The lid of a network module needs a sprung contact that bonds it to the metal cage at the top and on both sides. Datum: the lid's inner face is z 0, y runs rearward from its two pegs, x from the centre; mm.

- Pegs: 1.6 diameter, 6 apart, pointing down.
- Room inside the lid: x ±5.9, forward to y −1.6.
- Top windows: two, 2.6 wide at x ±2.4, y 2.0 to 8.7; behind y 7.4 a rest at z −0.1 can carry a tip.
- Side windows: z −4.55 to −2.45, y 1.9 to 8.6; behind them are cheeks with their faces at x ±5.67.
- Cage: roof at z 1.1, walls at x ±7.0.

It slides in from the front of the cage, rear end first, many times, at 0 to 70 °C. Aim for a few newtons per contact point. 200,000 a year.

Four separate contacts would mean four fixings, so one band carries them all: 2.6 long, 11.6 wide, bent down at both sides, with two 1.7 holes over the pegs. It is hard 301 stainless strip, 0.1 thick, from a progressive die.

Two fingers, 2.2 wide, rise through the top windows, and one of 1.9 through each side window. Each is an arch that slopes at 42° at both ends, so it rides over the cage's edge in either direction. The tips lie on the rest and the cheeks. Backed at both ends, thin strip presses harder than a free arm would.

Free, the top crests stand at z 1.40 and the side ones at x 7.33. The cage presses them back by 0.30 and 0.33. I estimate a little under 3 N each, to be measured. The tips have room to slide rearward as the arches flatten.

CAD program (CadQuery, mm):

```python
"""Grounding spring. The origin is on the band's top face, at its rear edge."""

import math

import cadquery as cq

TAIL_H = 8.55
BELLY = 2.9
TAIL_TOP = BELLY + TAIL_H
WINDOW_Y = 6.2
WINDOW_LOW = 6.2
PEG_D = 1.6
LID_T = 0.7
FINGER_PITCH = 4.8
TOP_FINGER_W = 2.2
SIDE_FINGER_W = 1.9
SPRING_W, SPRING_T, SPRING_R, SPRING_Y, BAND_L, BAND_R, SPRING_Z = 11.6, 0.1, 0.4, 3, 2.6, 0.6, TAIL_TOP - LID_T
ARCH_R, ARCH, TOP_RISE, SIDE_RISE = 3.5, 42, 0.55, 0.75
LEG_Z = WINDOW_LOW + 0.1 - SPRING_Z
LEG_L = -LEG_Z - BAND_R - SPRING_T
BAND_LEGS = [(LEG_L, 90, BAND_R), (SPRING_W - 2 * (BAND_R + SPRING_T), 90, BAND_R), (LEG_L, 0, 0)]
PIN_PITCH = 6


def bent_strip(plane, start, heading, legs, thickness):
    """The section of a strip about its middle line; legs are three of (straight, bend angle, inside radius)."""
    (x, y), way = start, math.radians(heading)
    middle = [(x, y, way)]
    for straight, angle, radius in legs:
        x, y = x + straight * math.cos(way), y + straight * math.sin(way)
        middle.append((x, y, way))
        if angle:
            # the middle and the end of the bend
            r = math.copysign(radius + thickness / 2, angle)
            cx, cy = x - r * math.sin(way), y + r * math.cos(way)
            for turn in (angle / 2, angle):
                a = way + math.radians(turn)
                x, y = cx + r * math.sin(a), cy - r * math.cos(a)
                middle.append((x, y, a))
            way = a

    t = thickness / 2
    left = [(px - t * math.sin(a), py + t * math.cos(a)) for px, py, a in middle]
    right = [(px + t * math.sin(a), py - t * math.cos(a)) for px, py, a in reversed(middle)]

    section = cq.Workplane(plane).moveTo(*right[-1])
    for p in (left, right):
        section = (
            section.lineTo(*p[0])
            .lineTo(*p[1])
            .threePointArc(p[2], p[3])
            .lineTo(*p[4])
            .threePointArc(p[5], p[6])
            .lineTo(*p[7])
        )
    return section.close()


def finger_legs(rise):
    return [(WINDOW_Y + 0.1 - SPRING_Y - BAND_L, ARCH, SPRING_R), (rise, -2 * ARCH, ARCH_R), (rise + 0.15, 0, 0)]


spring = (
    bent_strip(cq.Plane.named("XZ"), ((SPRING_W - SPRING_T) / 2, LEG_Z), 90, BAND_LEGS, SPRING_T)
    .extrude(BAND_L)
    .faces(">Z")
    .workplane(origin=(0, -BAND_L / 2, 0))
    .rarray(PIN_PITCH, 1, 2, 1)
    .hole(PEG_D + 0.1)
)

top_finger = bent_strip(
    cq.Plane.named("YZ"), (0, -SPRING_T / 2), 0, finger_legs(TOP_RISE), SPRING_T
).extrude(TOP_FINGER_W / 2, both=True)
for x in (-FINGER_PITCH / 2, FINGER_PITCH / 2):
    spring = spring.union(top_finger.translate((x, 0, 0)))

side_plane = cq.Plane(origin=(0, 0, LEG_Z + SIDE_FINGER_W / 2), xDir=(0, 1, 0), normal=(0, 0, -1))
side_finger = bent_strip(
    side_plane, (0, (SPRING_W - SPRING_T) / 2), 0, finger_legs(SIDE_RISE), SPRING_T
).extrude(SIDE_FINGER_W / 2, both=True)
spring = spring.union(side_finger).union(side_finger.mirror("YZ"))

result = spring
```
